A thin mast holds a floor machine's mains cord up and out of the wet screed. It stands on the machine's carrying frame, a closed loop of tube that nothing can be threaded onto. The clamp between them comes in two like halves, and this is one half.

Datum: the tube's axis.
- The tube is 31.75 mm in diameter and straight there.
- The mast is a 12.7 mm round bar, square to the tube. It must pull out for transport once one screw is loosened.
- The cord pulls sideways with up to 50 N, 250 mm above the axis. The clamp mustn't turn on the tube.
- Hands carry the machine by the same tube.
- Rain and cement splashes reach it.

200 halves are needed a year.

Two like halves mean one program and one spare part. I mill them from aluminium plate, 24 mm thick along the tube.

Each half has a 5.5 mm clearance hole in one ear and an M5 thread in the other, 25 mm from the axis. Turned over, each thread meets the other half's clearance hole. The half stops 0.5 mm short of the axis, so a 1 mm gap remains and the screws squeeze the tube.

The cord's pull is 50 N x 250 mm = 12.5 N m. Two M5 screws at 4 kN each, with friction of 0.15, hold 2 x 0.15 x 8,000 N x 15.9 mm = 38 N m.

The mast stands in a 12.8 mm blind hole, 14 mm deep, in a boss that rises to 36 mm. The pull presses on its wall with about 26 MPa, well within the alloy's strength. An M4 thread from the side takes the set screw that frees the mast.

Without a drain, rain and cement water stand in the hole and can set the mast fast. So a 4 mm drain is drilled 13 mm deep from the set screw's side, 19.8 mm above the tube's axis. There it opens the hole's lowest point, with 0.4 mm to spare, and leaves 1.9 mm of metal over the tube. The mast's foot goes in greased.

The boss narrows upward, and its feet and corners are rounded for the hands nearby. Left square, the outer edges of the two end faces would be sharp to those hands, and so would each ear's outer edge along the gap; they are all broken by 0.5 mm.

The model, in build123d:

```python
"""Mast clamp. One half of the clamp round the frame's tube, which runs along y through the origin."""

from build123d import *

FRONT = (0, -1, 0)
UP = (0, 0, 1)
BELOW = (Align.CENTER, Align.CENTER, Align.MAX)
INCH = 25.4
CLEAR = {3: 3.4, 4: 4.5, 5: 5.5, 6: 6.6, 8: 9}
FRAME_D = 1.25 * INCH
MAST_HOLE = 12.8
MAST_SOCKET = 14
MAST_CLAMP_L, MAST_CLAMP_H, MAST_CLAMP_T, MAST_CLAMP_GAP, MAST_CLAMP_SCREWS = 64, 36, 24, 0.5, 50
MAST_SET_Z, MAST_EAR_H, MAST_DRAIN_Z, MAST_CLAMP_EDGE = 29, 16, 19.8, 0.5


def drilled(d, depth, face, points, sink=0):
    """Holes from points on a face that looks along face, countersunk to the diameter sink."""
    with Locations(*[Plane(origin=p, z_dir=face) for p in points]):
        Cylinder(d / 2, depth, align=BELOW, mode=Mode.SUBTRACT)
        if sink:
            Cone(0, sink / 2, sink / 2, align=BELOW, mode=Mode.SUBTRACT)


def blind(d, depth, face, points):
    """Holes that end in the drill's point."""
    drilled(d, depth, face, points)
    with Locations(*[Plane(origin=p, z_dir=face).offset(-depth) for p in points]):
        Cone(0, d / 2, 0.3 * d, align=BELOW, mode=Mode.SUBTRACT)


def outline(plane, *corners):
    """A sketch through corners (u, v) or (u, v, edge): a positive edge is a radius, a negative one a chamfer."""
    with BuildSketch() as sketch:
        with BuildLine():
            Polyline(*[c[:2] for c in corners], close=True)
        make_face()
        for u, v, edge in (c for c in corners if len(c) == 3):
            corner = sketch.vertices().sort_by_distance((u, v, 0))[0]
            fillet(corner, edge) if edge > 0 else chamfer(corner, -edge)
    return plane * sketch.sketch


half, neck = MAST_CLAMP_L / 2, 14
with BuildPart() as clamp:
    extrude(outline(Plane.XZ, (-half, MAST_CLAMP_GAP), (half, MAST_CLAMP_GAP), (half, MAST_EAR_H, 2), (neck, MAST_EAR_H, 6.7), (neck - 3, MAST_CLAMP_H, 4),
                    (3 - neck, MAST_CLAMP_H, 4), (-neck, MAST_EAR_H, 6.7), (-half, MAST_EAR_H, 2)), MAST_CLAMP_T / 2, both=True)
    ends = clamp.edges().group_by(Axis.Y)
    chamfer(ends[0] + ends[-1] + clamp.edges().filter_by(Axis.Y).group_by(Axis.Z)[0], MAST_CLAMP_EDGE)  # the edges that a hand meets
    Cylinder(FRAME_D / 2, MAST_CLAMP_T, rotation=(90, 0, 0), mode=Mode.SUBTRACT)
    drilled(CLEAR[5], MAST_EAR_H, UP, [(MAST_CLAMP_SCREWS / 2, 0, MAST_EAR_H)])
    drilled(5, MAST_EAR_H, UP, [(-MAST_CLAMP_SCREWS / 2, 0, MAST_EAR_H)])
    blind(MAST_HOLE, MAST_SOCKET, UP, [(0, 0, MAST_CLAMP_H)])
    drilled(4, MAST_CLAMP_T / 2, FRONT, [(0, -MAST_CLAMP_T / 2, MAST_SET_Z)])
    drilled(4, MAST_CLAMP_T / 2 + 1, FRONT, [(0, -MAST_CLAMP_T / 2, MAST_DRAIN_Z)])  # drains the mast's hole at its lowest point

result = clamp.part
```
